How far a wire stripper pulls back is set by hand: its slide runs against the end of an 8 mm steel rod, which this post holds at any setting. The rod lies level, 60 mm above an aluminium deck, and takes up to 210 N along its axis at every stroke; a bought clamp lever with an M5 stud, turned from above without tools, must lock it. Two M5 screws come up through the deck, 12 mm apart along the rod, and 120 posts are made each year.

To lock the rod, the lever's stud presses on it from above, through a thread that breaks into the rod's bore. Stud and bore both grip, so at a friction of 0.15 the rod needs 210 / (2 x 0.15) = 700 N of clamping. An M5 gives about 1000 N at 1 N m, which a hand on a short lever manages. Repeated knocks are to be tested.

The post is a squared block of 6061, 18 x 24 x 72 mm. Above the 8.1 mm bore stand 8 mm of metal for the stud's thread, and beside it 5 mm a side.

The longer side lies along the rod, since the stroke tips the post that way with 210 x 60 = 12.6 N m. With the rear edge as pivot, 6 and 18 mm from the screws, the front one carries about 630 N. The block needs no foot, so it is only squared, drilled and tapped.

With the rod's bore alone, the post can neither be screwed down nor lock the rod, so the model below also cuts three M5 threads: two in the underside, 9.5 mm deep and 6 mm either side of the middle along the rod, and one in the middle of the top, right through into the bore.

The model, in build123d:

```python
"""Stop post."""

from collections import defaultdict
from typing import NamedTuple
from build123d import *

UP, DOWN, BACK = (0, 0, 1), (0, 0, -1), (0, 1, 0)


def about(middle, width):
    return middle - width / 2, middle + width / 2


def onward(start, length):
    return tuple(sorted((start, start + length)))


def mid(limits):
    return sum(limits) / 2


class Span(NamedTuple):
    """The room that a piece takes in the machine. The piece's origin is the middle of its underside."""
    x: tuple
    y: tuple
    z: tuple

    @property
    def size(self):
        return Vector(*(high - low for low, high in self))

    @property
    def origin(self):
        return Vector(mid(self.x), mid(self.y), self.z[0])


CASTOR_HIGH = 90
CABINET = Span((-275, 275), (-200, 200), (CASTOR_HIGH, 605))
DECK = Span(CABINET.x, CABINET.y, onward(CABINET.z[1], 15))
DECK_Z = DECK.z[1]
STOP_ROD_D, STOP_ROD_AT = 8, (43, 680)
STOP_POST = Span(about(STOP_ROD_AT[0], 18), (-18, 6), (DECK_Z, 692))


def along(at, way, x_dir=None):
    """A place whose z axis points along way."""
    return Location(Plane(origin=at, z_dir=way, x_dir=x_dir))


def outline(points, mode=Mode.ADD):
    """Adds a polygon to the sketch; a third number rounds that corner."""
    corners = [Vector(p[0], p[1]) for p in points]
    face = Face(Wire.make_polygon(corners))
    for point, corner in zip(points, corners):
        if len(point) > 2:
            face = face.fillet_2d(point[2], [min(face.vertices(), key=lambda v: (Vector(v) - corner).length)])
    add(face if face.normal_at().Z > 0 else -face, mode=mode)


def window(u, v, corner=0, mode=Mode.ADD):
    """Adds a rectangle between limits to the sketch."""
    outline([(a, b, corner) if corner else (a, b) for a, b in ((u[0], v[0]), (u[1], v[0]), (u[1], v[1]), (u[0], v[1]))], mode)


def slab(span, corner=0):
    with BuildSketch() as base:
        window(about(0, span.size.X), about(0, span.size.Y), corner)
    extrude(base.sketch, amount=span.size.Z)


def revolved(rows):
    """The solid about z whose half section runs through rows of (diameter, z)."""
    return Solid.revolve(Face(Wire.make_polygon([(d / 2, 0, z) for d, z in rows])), 360, Axis.Z)


def turn(rows, place=Location(), mode=Mode.ADD):
    add(place * revolved(rows), mode=mode)


def drill(span, d, at, way, depth, lead=0):
    """A hole from a point of the machine, with a lead-in at its mouth."""
    mouth = [(d + 2 * lead, 0), (d, lead)] if lead else [(d, 0)]
    turn([(0, 0), *mouth, (d, depth), (0, depth)], along(Vector(at) - span.origin, way), Mode.SUBTRACT)


DRILL_POINT = 0.3  # height of a 118 degree point, in diameters
HOLES = defaultdict(dict)  # piece: plain holes, as rows for turn() and their place
TAPS = defaultdict(dict)  # piece: tapped holes, as size, pitch, depth and their place
for y in about(0, 12):  # for the screws that come up through the deck
    TAPS["Stop post"]["deck screw", y] = (5, 0.8, 9.5), Plane(origin=(0, y, 0), z_dir=UP)
# The clamp lever's thread breaks into the rod's bore
TAPS["Stop post"]["lever stud"] = (5, 0.8, STOP_POST.z[1] - STOP_ROD_AT[1]), Plane(origin=(0, 0, STOP_POST.size.Z), z_dir=DOWN)


def tapped_depths(part, piece):
    """Each tapped hole of a piece: size, pitch, depth, place, and whether it goes through because it would leave only a skin."""
    for (d, pitch, depth), plane in TAPS[piece].values():
        line = Axis(plane.origin + plane.x_dir * (0.49 * d), plane.z_dir)
        walls = sorted(s for point, normal in part.find_intersection_points(line) if normal.dot(plane.z_dir) > 0 and (s := (point - line.position).dot(plane.z_dir)) > 0.5)
        through = bool(walls) and walls[0] < depth + 2 * pitch + DRILL_POINT * d + 0.8
        yield d, pitch, walls[0] + 0.5 if through else depth, plane, through


def screw_holes(body, piece):
    """Drills and taps the holes that the screwed joints ask of a piece."""
    tools = [Location(plane) * revolved(rows) for rows, plane in HOLES[piece].values()]
    for d, pitch, depth, plane, through in tapped_depths(body.part, piece):
        core, end = d - pitch, depth + 2 * pitch
        floor = [(0, depth)] if through else [(core, depth), (core, end), (0, end + DRILL_POINT * core)]
        tools.append(Location(plane) * revolved([(0, 0), (d, 0), (d, depth), *floor]))
    add(tools, mode=Mode.SUBTRACT)


with BuildPart() as post:
    slab(STOP_POST)
    drill(STOP_POST, STOP_ROD_D + 0.1, (STOP_ROD_AT[0], STOP_POST.y[0], STOP_ROD_AT[1]), BACK, STOP_POST.size.Y)
    screw_holes(post, "Stop post")

result = post.part
```
